Inside a pool cleaner, water leaves a soft pulsing tube through this pipe and goes up toward the hose. Zero is the pipe's lower end.

The soft tube's socket covers the first 22 mm. It is 29.5 mm in bore, with a 27.9 mm bead, 1.5 mm wide, starting at 10 mm; it is pushed on wet by hand and must not slip off. A ring round the socket, 34.6 mm in bore, keeps the bead down from 10 to 16 mm. Further up the pipe hangs in a locator with a 31.1 mm hole. Two openings in it, 6 mm wide, reach a radius of 20.4 mm; 35° round from them are recesses about 7.5 mm wide with floors at 50.3 mm. A washer, laid on once the pipe is in, lies above at 53.5 mm. The tube pulls down with about 9 N.

An outer pipe surrounds it, 33.2 mm in bore at the narrowest, 308 mm up. Suction must reach down between the two from near the hose. The pipe is fitted from below through a 38.8 mm bore, without tools, and passes 10 mm solids. 30,000 a year.

Fitting through the openings and turning by 35° suggests a bayonet. Two tabs, 5 mm wide and 3 mm thick, reach a diameter of 37.8 mm, so they pass the 38.8 mm bore. In their recesses they have 0.2 mm below the washer, and the tube's pull holds them down.

The nose is a long cone rising to a 30.1 mm barb at 9.8 mm, with a square back and a 28.5 mm groove, in which the ring keeps the bead: easy on, hard off.

Above it the outside is 30.6 mm. The pipe is 290 mm long, so it ends short of the outer pipe's narrowest place and leaves a gap of about 1.5 mm all round for the suction.

It is injection moulded in PP, which bears pool water. A core from each end meets the other at the narrowest bore, 24 mm, well over the 10 mm solids. The mould parts through the tabs.

The part in build123d (millimetres):

```python
"""Inner pipe. Leads the water from the soft tube (the diaphragm) up into the outer pipe"""

import math
from build123d import *

AT_MOUTH = 24
AT_SEAT = 185
DRAFT = math.tan(math.radians(0.6))  # long cores and faces along the pull
DIAPHRAGM_FLANGE = 5
SOCKET_AT = 123
PRELOAD = 1.5  # the soft tube's stretch when fitted: it draws the tabs down into their recesses
BEAD_WIDTH = 1.5
BEAD_PLAY = 0.2
RING_AT = 133
RING_WIDTH = 6
NOSE_R, NOSE_BARB_R, NOSE_GROOVE_R = 14.2, 15.05, 14.25  # the inner pipe's nose rises in a long cone to its barb
INNER_R, INNER_BORE_R, INNER_LENGTH, INNER_BORE_AT = 15.3, 12, 290, 95
TAB_R, TAB_WIDTH, TAB_THICK = 18.9, 5, 3
TAB_PLAY = 0.2
LOCATOR_HEIGHT = 12
AT_DIAPHRAGM = AT_MOUTH - DIAPHRAGM_FLANGE + PRELOAD
AT_INNER = AT_DIAPHRAGM + SOCKET_AT
AT_WASHER = AT_SEAT + LOCATOR_HEIGHT
AT_TABS = AT_WASHER - TAB_THICK - TAB_PLAY


def turned(outline, plane=Plane.XY):
    """A solid of revolution about the plane's normal. Corners are (radius, height) or (radius, height, fillet)."""
    with BuildPart(mode=Mode.PRIVATE) as solid:
        with BuildSketch(Plane.XZ) as section:
            Polygon(*[c[:2] for c in outline])
            for r, z, radius in (c for c in outline if len(c) > 2):
                fillet(section.vertices().sort_by_distance((r, z, 0))[0], radius)
        revolve(axis=Axis.Z)
    return solid.part.solid().moved(plane.location)


def inner_bore(beyond=1.0):
    nose, end = (INNER_BORE_R + length * DRAFT * 0.9 for length in (INNER_BORE_AT, INNER_LENGTH - INNER_BORE_AT))
    return turned([(0, -beyond), (nose, -beyond), (INNER_BORE_R, INNER_BORE_AT), (end, INNER_LENGTH + beyond), (0, INNER_LENGTH + beyond)])


def inner_blank():
    bead = RING_AT - SOCKET_AT
    with BuildPart(mode=Mode.PRIVATE) as blank:
        add(turned([(0, 0), (NOSE_R, 0, 0.7), (NOSE_BARB_R, bead - 1.2), (NOSE_BARB_R, bead - BEAD_PLAY, 0.25), (NOSE_GROOVE_R, bead - BEAD_PLAY, 0.2),
                    (NOSE_GROOVE_R, bead + BEAD_WIDTH + 0.5), (INNER_R, bead + RING_WIDTH + 3.5), (INNER_R, INNER_LENGTH - 2), (INNER_R - 0.4, INNER_LENGTH), (0, INNER_LENGTH)]))
        with BuildSketch(Plane.XY.offset(AT_TABS - AT_INNER)):  # bayonet tabs
            Circle(TAB_R)
            Rectangle(2 * TAB_R + 2, TAB_WIDTH, mode=Mode.INTERSECT)
        extrude(amount=TAB_THICK)
    return blank.part


with BuildPart() as pipe:
    add(inner_blank())
    add(inner_bore(), mode=Mode.SUBTRACT)

result = pipe.part
```
